Dust and hose water must stay out of a motor's connection box, also after an electrician has opened and closed its lid, and this part seals that joint. Box and lid share one centre: the box has a flat rim, 114 mm square, round a 99 mm opening with 13 mm corners, and the lid has a recess 1.6 mm deep and 111 mm square, whose corners step in to 47 mm from both centre lines with a 4 mm radius round each M5 screw, on a 102 mm square. Inside a 103 mm square the lid is hollow above the recess, except within 8.5 mm of each screw's axis, where its metal presses on the seal. The screws pull lid and rim together until metal meets metal; the surrounding air reaches 40 °C, and 20,000 are needed a year.

With the lid's metal on the rim, the recess alone decides the squeeze. A 2 mm sheet pressed to 1.6 mm gives 20%, enough to close on cast faces, and the screws cannot crush it further. NBR springs back when the lid is opened. The part is flat, so a steel-rule die cuts it from sheet.

Its outline follows the recess 0.3 mm inside it, so it drops in without buckling. The corners are notched round the screws, which leaves them outside the seal and saves any hole through it.

The opening is 102 mm square, which makes the ring 4.2 mm wide along the sides and keeps it wholly on the rim. Its corners have an 18 mm radius, because the ring is narrowest beside the screws: it keeps 3.2 mm there, where the box's own 13 mm radius would leave 1.1 mm. All four sides are alike, so it fits in any position and either way up.

CAD program (OpenSCAD, mm):

```openscad
// Lid gasket.

$fn = 96;

BOX_W = 104;
RIM_W = 114;
LID_SCREWS = 102;
LID_LIP = 1.5;
GASKET_T = 2;
GASKET_PLAY = 0.3;

LID_GASKET_OPENING = [BOX_W - 2, BOX_W - 2, 18];

eps = 0.01;

// A square that is notched round a screw at each of its corners.
module cross(edge, notch, r, tip) {
    offset(r = tip) offset(delta = -tip)
        offset(r = -r) offset(delta = r) {
            square([2 * edge, 2 * notch], center = true);
            square([2 * notch, 2 * edge], center = true);
        }
}

module rounded_rectangle(w, h, r) {
    offset(r = r)
        square([w - 2 * r, h - 2 * r], center = true);
}

module gasket() {
    difference() {
        linear_extrude(GASKET_T)
            cross(
                edge = RIM_W / 2 - LID_LIP - GASKET_PLAY,
                notch = LID_SCREWS / 2 - 4 - GASKET_PLAY,
                r = 4 + GASKET_PLAY,
                tip = 1
            );
        translate([0, 0, -eps])
            linear_extrude(GASKET_T + 2 * eps)
                rounded_rectangle(LID_GASKET_OPENING[0], LID_GASKET_OPENING[1], LID_GASKET_OPENING[2]);
    }
}

gasket();
```
